This piece closes the outer end of a bending joint in an air-driven robot arm and carries the next 80 mm module. Measured from the centre of its lower face, two bellows end at 19 mm to either side, each in a plug with an M3 thread and a crimped neck up to 15 mm across that needs 4.5 mm of depth. Two hinge links, 35 mm wide and 7.5 mm high, seat on the flanks at right angles to these, one 33 mm out and one 26 mm; each brings two M3 screws at ±5 mm and two 3 mm dowels at ±10.5 mm, 3.5 mm above the face. The hinge pins pull on both links 35 mm out, and the links' screws are of class 12.9, tightened to 1.8 N m. The next module sits 7.5 mm above the face with a 75 mm bore, four radial M3 screws on the diagonals 5 mm further up, a 3 mm clocking slot on the 33 mm flank at 2.5 mm, and a 70 mm circuit board 11.4 mm up. The bellows push with 2,200 N together, and the joint bends with 25 N m. Forty a year are needed.

Everything here is round except the two link seats and one opening, so I turn it from 6061 bar, mill the face and flanks, and drill it in a jig. A spigot of 74.94 mm enters the next module's bore with 0.06 mm of play. It is 10 mm long, which stays under the board at 11.4 mm. Its wall takes the four M3 threads and the reamed hole for the clocking pin.

Two wells of 18 mm, 4.5 mm deep, swallow the crimped necks and leave a 4 mm floor for the plugs' screws. The link pockets are cut to 33 and 26 mm from the middle. Each link passes on 1,100 N, and its two dowels alone would carry that at 1,100 / (2 × 7.1 mm²) = 78 MPa. The M3 screws have to keep the link from tipping. On the 26 mm seat the pull has a lever of 35 − 26 = 9 mm, which makes 9.9 N m, and the screws stand 3.5 mm above the seat's lower edge, so each takes 9.9 / (2 × 0.0035) = 1,400 N. Tightened to 1.8 N m, each clamps with about 1.8 / (0.2 × 0.003) = 3,000 N, which holds. An opening of 14 by 37 mm between the bellows takes out 12 g.

The model, in build123d:

```python
"""End plate. z counts from the lower end of the whole joint, so the plate's lower face lies at z = 142.5; the 33 mm link seat is on +y."""

import math
from collections import namedtuple
from build123d import *

PIVOTS = 4
ARM_D, MODULE = 80, 150
SPIGOT_D = 74.94
SPIGOT_BORE = 68
SPIGOT_L = 10
LOCK_Z = 5
CLOCK_Z = 2.5
CLOCK_SEAT = 2.98
LEAD = 0.5
PITCH, RIB_T, FOOT_Z = 25, 4, 44.5  # pitch of the joint's pivots, thickness of its ribs, and the height from which the pitches count
PLATE_T = 8.5
NOTCH_H = 7.5
HEAD_Z = FOOT_Z + PIVOTS * PITCH
PLATE_Z = HEAD_Z - RIB_T / 2
BELLOWS_X = 19
KNIT_T = 0.5
MOUTH_L = RIB_T + KNIT_T  # depth of the wells for the crimped necks
CAP_WELL = 18
PLAIN_Y = (26, 31.9)
GEAR_Y = (33, 38)
EAR_X = (12.5, 17.5)
END_SCREW_X = 5
END_FIX_Z = -1.5
END_DOWEL_X = 10.5
END_DOWEL, END_DOWEL_SEATS = (3, 10), (2.98, 3.02)  # pressed into the link, and a close fit in this plate
EYE = (14, -17, 20)  # opening between the bellows: width, from y, to y
UP = (Align.CENTER, Align.CENTER, Align.MIN)
DOWN = (Align.CENTER, Align.CENTER, Align.MAX)
COARSE = {2: 0.4, 3: 0.5, 4: 0.7, 5: 0.8, 6: 1, 8: 1.25}
Holes = namedtuple("Holes", "at d depth thread sink ream", defaults=(0, 0, False))  # at: mouths, with z out of the work; thread: its depth


def mouth(x, y, z, out=(0, 0, 1)):
    return Plane(origin=(x, y, z), z_dir=out)


def polar(r, angle, z=0):
    return Vector(r * math.cos(math.radians(angle)), r * math.sin(math.radians(angle)), z)


def radial(r, z, angles=(45, 135, 225, 315)):
    return [mouth(*polar(r, a, z), polar(1, a)) for a in angles]


def tapped(at, d, thread):
    return Holes(at, d, thread + 3 * COARSE[d], thread)


def seat_holes(x, z, d, thread):
    """Tapped holes in the two link seats."""
    return tapped([mouth(s * x, y, z, (0, y, 0)) for y in (GEAR_Y[0], -PLAIN_Y[0]) for s in (1, -1)], d, thread)


def end_seat_holes(z):
    """The threads and the dowel holes for the two end links, which carry the whole thrust of the bellows."""
    return [seat_holes(END_SCREW_X, z, 3, 6), Holes(seat_holes(END_DOWEL_X, z, 3, 0).at, END_DOWEL_SEATS[1], END_DOWEL[1] / 2 + 1.5, ream=True)]


def spigot_holes(z):
    wall = (SPIGOT_D - SPIGOT_BORE) / 2 + 0.5
    return [Holes(radial(SPIGOT_D / 2, z + LOCK_Z), 3, wall, wall), Holes(radial(SPIGOT_D / 2, z + CLOCK_Z, [90]), CLOCK_SEAT, wall, ream=True)]


SIDES = (1, -1)
PLATE_HOLES = end_seat_holes(HEAD_Z - END_FIX_Z)
CAP_SCREW_HOLES = Holes([mouth(s * BELLOWS_X, 0, PLATE_Z + MOUTH_L, (0, 0, -1)) for s in SIDES], 3.4, PLATE_T - MOUTH_L)


def cut_holes(*sets):
    """Cuts sets of holes into the piece that is being built."""
    for holes in sets:
        with Locations(*holes.at):
            if holes.thread:
                Cylinder(holes.d / 2, holes.thread, align=DOWN, mode=Mode.SUBTRACT)
            if holes.depth > holes.thread:
                Cylinder((holes.d - COARSE[holes.d] if holes.thread else holes.d) / 2, holes.depth, align=DOWN, mode=Mode.SUBTRACT)
            if holes.sink:
                Cone(holes.d / 2, holes.sink / 2, (holes.sink - holes.d) / 2, align=DOWN, mode=Mode.SUBTRACT)


def rod(d, z0, z1, at=((0, 0),), mode=Mode.ADD):
    """Upright cylinders from z0 to z1, added to or cut from the piece that is being built."""
    with Locations(*[(x, y, z0) for x, y in at]):
        Cylinder(d / 2, z1 - z0, align=UP, mode=mode)


def turned(profile, mode=Mode.ADD):
    """Revolves a closed list of (radius, z)."""
    with BuildSketch(Plane.XZ) as section:
        with BuildLine():
            Polyline(*profile, close=True)
        make_face()
    revolve(section.sketch, axis=Axis.Z, mode=mode)


def flank_plane(y, side=1):
    """The plane at this distance on one flank; its x runs along the piece's x or -x, its y along z, and it faces outward."""
    return Plane(origin=(0, side * y, 0), x_dir=(-side, 0, 0), z_dir=(0, side, 0))


def spigot_profile(z):
    """Outside, end and inside of a spigot that stands on the face at z."""
    r, top = SPIGOT_D / 2, z + SPIGOT_L
    return [(r, z), (r, top - LEAD), (r - LEAD, top), (SPIGOT_BORE / 2, top)]


def notch_outline(face):
    """The pocket for an end link, which opens at this face."""
    with BuildSketch() as outline:
        with Locations((0, face)):
            RectangleRounded(2 * EAR_X[1] + 0.4, 2 * NOTCH_H + 0.4, 3)
    return outline.sketch


def eye_outline():
    """The opening between the bellows."""
    with BuildSketch() as outline:
        with Locations((0, (EYE[1] + EYE[2]) / 2)):
            RectangleRounded(EYE[0], EYE[2] - EYE[1], 2.5)
    return outline.sketch


def cut_notches(face):
    extrude(flank_plane(GEAR_Y[0]) * notch_outline(face), ARM_D / 2, mode=Mode.SUBTRACT)
    extrude(flank_plane(PLAIN_Y[0], -1) * notch_outline(face), ARM_D / 2, mode=Mode.SUBTRACT)


BELLOWS_AT = [(s * BELLOWS_X, 0) for s in SIDES]
PLATE_PROFILE = [(0, PLATE_Z), (ARM_D / 2 - LEAD, PLATE_Z), (ARM_D / 2, PLATE_Z + LEAD), (ARM_D / 2, MODULE), *spigot_profile(MODULE),
                 (SPIGOT_BORE / 2, PLATE_Z + PLATE_T), (0, PLATE_Z + PLATE_T)]

with BuildPart() as plate:
    turned(PLATE_PROFILE)
    rod(CAP_WELL, PLATE_Z, PLATE_Z + MOUTH_L, BELLOWS_AT, Mode.SUBTRACT)
    extrude(Plane.XY.offset(PLATE_Z) * eye_outline(), PLATE_T, mode=Mode.SUBTRACT)
    cut_notches(PLATE_Z)
    cut_holes(*PLATE_HOLES, CAP_SCREW_HOLES, *spigot_holes(MODULE))

result = plate.part
```
